Please design the housing that holds a crossed roller ring on top of a slide carriage, so that one corner of a table can turn. Quantity: 600 a year, for a clean, dry room.

Take the carriage's flat top as z = 0, with the pivot axis at its centre. The carriage is 50 mm square. It has M3 threads at (±21, ±21) and two 3 mm dowels at (0, ±21.5), standing 4 mm up.

The ring is 36 mm outside and 8 mm high. Its outer ring is split, has a 28.2 mm bore and must be clamped axially. A flat plate 50 mm square comes down on it from above, with M3 screws at (±16, ±16). Under the inner ring turns a 25 mm washer that reaches 1.5 mm below the ring. The table's underside is at z = 14, above the plate.

The ring passes down 69 N of weight and up to 290 N sideways.

Height is short, so I start from the washer. It needs 1.5 mm, and 0.5 mm of air puts the ring's shoulder at z = 2. The bore through the shoulder is 31 mm: clear of the washer, with a 2.5 mm wide ledge under the outer ring.

The seat is 36 mm across and 7.7 mm deep, which makes the housing 9.7 mm high and leaves the ring 0.3 mm proud. The plate therefore bears on the ring, not on the housing, and really clamps the split halves. The holding screws sit in 3.2 mm counterbores, because the plate covers them.

I mill it from C45; only about 2 mm of wall remains between the seat and one dowel's hole, and 1.7 mm at the other's slot. Seat, shoulder and one dowel hole are cut in one set-up, so the axis is true to that dowel. The other dowel gets a short slot pointing at the first, and the pitch needn't match exactly. The underside is ground.

The part in build123d (millimetres):

```python
"""Pivot housing. The carriage's top, z = 0 in the brief, lies at z = 36 here."""

import math
from build123d import *

CLEAR = {2.5: 2.9, 3: 3.4, 4: 4.5, 5: 5.5, 10: 11}
COUNTERBORE = {2.5: 5, 3: 6, 4: 8, 5: 10, 10: 17.5}
DOWEL_LEAD = 0.3
SLOT_PLAY = 0.02  # the first dowel of a pair stands in a slot that points at the second
SLOT_RUN = 0.5
SEAT_LEAD = 0.5
MODULE_SIDE = 50
MODULE_CORNER = 0.5
UPPER_TOP = 36
SMALL_DOWEL_D = 3
SMALL_DOWEL_LENGTH = 8
DOWEL_ROOM = 0.5  # over the end of the dowel in the blind slot
RING_OD = 36
RING_WIDTH = 8
RING_Z = 38
RING_TOP = RING_Z + RING_WIDTH
RING_PROUD = 0.3  # the clamp bears on the ring even if it is 0.1 under
HOUSING_TOP = RING_TOP - RING_PROUD
OUTER_SHOULDER_D = 31
HOUSING_SCREWS = [(x, y) for x in (-21, 21) for y in (-21, 21)]  # M3
HOUSING_SINK = 3.2
HOUSING_DOWELS = [(0, -21.5), (0, 21.5)]
HOUSING_SLOT_DEPTH = SMALL_DOWEL_LENGTH / 2 + DOWEL_ROOM
CLAMP_SCREWS = [(x, y) for x in (-16, 16) for y in (-16, 16)]  # M3
FLIP = Rot(180, 0, 0)


def at(points, z, turn=Location()):
    return [Pos(x, y, z) * turn for x, y in points]


def stepped_hole(*steps, lead=0, point=False):
    """Steps of (diameter, depth), with a 45 degree lead-in and the point of a 118 degree drill."""
    outline, top = [(0, 0)], 0
    for diameter, depth in steps:
        mouth = [(diameter / 2 + lead, 0), (diameter / 2, -lead)] if lead and not top else [(diameter / 2, -top)]
        outline += [*mouth, (diameter / 2, -depth)]
        top = depth
    outline.append((0, -top - point * diameter / 2 / math.tan(math.radians(59))))
    add(Solid.revolve(Face(Wire.make_polygon([(r, 0, z) for r, z in outline])), 360, Axis.Z), mode=Mode.SUBTRACT)


def through_hole(diameter, depth, lead=0):
    stepped_hole((diameter, depth), lead=lead)


def dowel_slot(diameter, depth, rotation=90):
    with BuildPart(mode=Mode.PRIVATE) as slot:
        with BuildSketch():
            SlotCenterToCenter(SLOT_RUN, diameter + SLOT_PLAY, rotation=rotation)
        extrude(amount=-depth)
        with BuildSketch():
            SlotCenterToCenter(SLOT_RUN, diameter + SLOT_PLAY + 2 * DOWEL_LEAD, rotation=rotation)
        extrude(amount=-DOWEL_LEAD, taper=45)
    add(slot.part, mode=Mode.SUBTRACT)


def counterbored_hole(size, sink, depth):
    stepped_hole((COUNTERBORE[size], sink), (CLEAR[size], depth))


def clipped_square(length, width, corner):
    with BuildSketch() as outline:
        Rectangle(length, width)
        chamfer(outline.vertices(), corner)
    return outline.sketch


def block(length, width, corner, bottom, top, x=0):
    """Adds an upright block with clipped corners."""
    extrude(Pos(x, 0, bottom) * clipped_square(length, width, corner), amount=top - bottom)


height = HOUSING_TOP - UPPER_TOP
with BuildPart() as housing:
    block(MODULE_SIDE, MODULE_SIDE, MODULE_CORNER, UPPER_TOP, HOUSING_TOP)
    with Locations((0, 0, HOUSING_TOP)):
        stepped_hole((RING_OD, HOUSING_TOP - RING_Z), (OUTER_SHOULDER_D, height), lead=SEAT_LEAD)
    with Locations(*at(HOUSING_SCREWS, HOUSING_TOP)):
        counterbored_hole(3, HOUSING_SINK, height)
    with Locations(*at(CLAMP_SCREWS, HOUSING_TOP)):
        through_hole(3, height)
    slot, hole = at(HOUSING_DOWELS, UPPER_TOP, FLIP)
    with Locations(slot):
        dowel_slot(SMALL_DOWEL_D, HOUSING_SLOT_DEPTH)
    with Locations(hole):
        through_hole(SMALL_DOWEL_D, height, DOWEL_LEAD)

result = housing.part
```
